A drone speaks to people ahead through this flare. Distances run forward from its rear edge, on its axis. A 155 x 87 mm plate with both sound drivers closes the rear; it has 3.4 mm holes at 12 mm to each side and 32 mm above and below the axis. Two round cones, 64 mm wide and 34.5 mm to each side, reach from 36 to 158 mm with their screws and must be shielded. Below, a bracket has two upright cheeks 44 mm apart, rising to 61 mm under the axis, with M4 bolts across them at 29 and 55 mm, 68 mm under it. The whole speaker weighs about 1.2 kg and sees 6 g on landing, in rain and sun. 100 a year.

A flare that widens both ways and hangs on its own lug suits moulded ASA with a 2.5 mm wall. Plain ABS would not meet the need to stand in the sun: it fades and turns brittle outdoors, often within a year. ASA withstands ultraviolet light far better and shrinks about as much. The throat is an oval of 150 x 82 mm, which leaves a passage round the cones; the mouth is 250 x 145 mm, almost three times the area. At 173 mm long it covers the cones by 15 mm, and a rounded lip stiffens the edge.

At the rear, four bosses 14 mm deep, tied to the wall by webs, take thread-forming screws through the plate.

The lug is a hollow skirt, so its wall grows only from 2.5 to about 3.2 mm, which limits sink marks. It is 43.6 mm wide at the bottom and widens slightly upward for draft, yet still enters the 44 mm bracket. A slide in the mould forms it. The 8.1 mm cross holes for tubes round the bolts are drilled afterwards. At 6 g the lug carries about 71 N.

The model, in FreeCAD:

```python
"""Horn. Its axis is y, with the rear edge at y = 42 and the mouth toward -y; z points up."""

import math
import FreeCAD as App
import Part
from FreeCAD import Vector

PILOT_D = 2.4  # for 2.9 thread-forming screws in ASA, which stands the sun


class HORN:
    wall = 2.5
    lip = 3
    screws = (12, 32)
    boss_d = 7
    boss = 14
    lug = (44, 46, -76)
    bolt = (13, -68)


HORN_ROWS = [(42, 150, 82), (8, 154, 86), (-26, 160, 90), (-58, 174, 98), (-86, 196, 112), (-109, 223, 128), (-128, 250, 145)]  # y, width, height


class LUG_TUBE:  # bonded through both walls, it keeps the bolts from crushing the hollow lug
    seat = 8.1


def both(half):
    return (-half, half)


def four(x, y):
    return [(x, y), (-x, y), (-x, -y), (x, -y)]


def rounded(z, x, y, corner):
    """A rounded rectangle at height z, with half sizes x and y."""
    points = [Vector(u, v, z) for u, v in (
        (x, corner - y), (x, y - corner), (x - corner, y), (corner - x, y),
        (-x, y - corner), (-x, corner - y), (corner - x, -y), (x - corner, -y))]
    m = corner * (1 - math.sqrt(0.5))
    edges = []
    for k, (u, v) in enumerate(four(x - m, y - m)):
        start, end, following = points[2 * k], points[2 * k + 1], points[(2 * k + 2) % 8]
        edges.append(Part.LineSegment(start, end).toShape())
        edges.append(Part.Arc(end, Vector(u, v, z), following).toShape())
    return Part.Wire(edges)


def oval(y, width, height):
    r = height / 2
    a = width / 2 - r
    return Part.Wire([
        Part.LineSegment(Vector(-a, y, r), Vector(a, y, r)).toShape(),
        Part.Arc(Vector(a, y, r), Vector(a + r, y, 0), Vector(a, y, -r)).toShape(),
        Part.LineSegment(Vector(a, y, -r), Vector(-a, y, -r)).toShape(),
        Part.Arc(Vector(-a, y, -r), Vector(-a - r, y, 0), Vector(-a, y, r)).toShape(),
    ])


def horn_body(wall):
    """The flare, set in by a wall."""
    sections = []
    for k, (y, width, height) in enumerate(HORN_ROWS):
        a, b = HORN_ROWS[max(k - 1, 0)], HORN_ROWS[min(k + 1, len(HORN_ROWS) - 1)]
        across, upright = (2 * wall * math.hypot(1, (b[n] - a[n]) / 2 / (b[0] - a[0])) for n in (1, 2))
        sections.append(oval(y, width - across, height - upright))
    return Part.makeLoft(sections, True, False, False, 8)


def web_section(y, x, half, z0, z1):
    return Part.makePolygon([
        Vector(x - half, y, z0), Vector(x + half, y, z0),
        Vector(x + half, y, z1), Vector(x - half, y, z1), Vector(x - half, y, z0)])


drilled = True

(mouth, width, height), (back, _, throat), (lug_width, lug_length, lug_z) = HORN_ROWS[-1], HORN_ROWS[0], HORN.lug

lip = Part.Face(oval(mouth, width + 2, height + 2)).extrude(Vector(0, -HORN.lip, 0))
lip = lip.cut(Part.Face(oval(mouth, width - 5, height - 5)).extrude(Vector(0, -HORN.lip, 0)))
lip = lip.makeFillet(1.2, [e for e in lip.Edges if abs(e.CenterOfMass.y - (mouth - HORN.lip)) < 0.01])

# the hollow lug
lug = []
for inset, lean in ((0.2, 0.5), (0.2 + HORN.wall, -0.5)):
    lug.append(Part.makeLoft([
        rounded(z, lug_width / 2 - inset + grow, lug_length / 2 - inset + grow, 4 - inset)
        for z, grow in ((lug_z, 0), (-30, lean))], True, True))
part = lug[0].cut(lug[1])

part = part.fuse(horn_body(0))
part = part.cut(horn_body(HORN.wall))
part = part.fuse(lip)

# screw posts, each with a web to the wall; the lower pair is the upper one turned about y
front = back - HORN.boss
screw_x, screw_z = HORN.screws
posts, pilots = [], []
for x in both(screw_x):
    web = Part.makeLoft([
        web_section(back, x, 1, screw_z, throat / 2 - 1),
        web_section(front, x, 0.8, screw_z, throat / 2 - 1)], True, True)
    post = Part.makeCone((HORN.boss_d - 0.5) / 2, HORN.boss_d / 2, HORN.boss, Vector(x, front, screw_z), Vector(0, 1, 0))
    pilot = Part.makeCone((PILOT_D - 0.15) / 2, (PILOT_D + 0.15) / 2, HORN.boss, Vector(x, front, screw_z), Vector(0, 1, 0))
    for angle in (0, 180):
        posts += [s.rotated(Vector(0, 0, 0), Vector(0, 1, 0), angle) for s in (web, post)]
        pilots.append(pilot.rotated(Vector(0, 0, 0), Vector(0, 1, 0), angle))
for post in posts:
    part = part.fuse(post)
part = part.removeSplitter()
for pilot in pilots:
    part = part.cut(pilot)

if drilled:
    for y in both(HORN.bolt[0]):
        part = part.cut(Part.makeCylinder(LUG_TUBE.seat / 2, lug_width, Vector(-lug_width / 2, y, HORN.bolt[1]), Vector(1, 0, 0)))

result = part
Part.show(result)
```
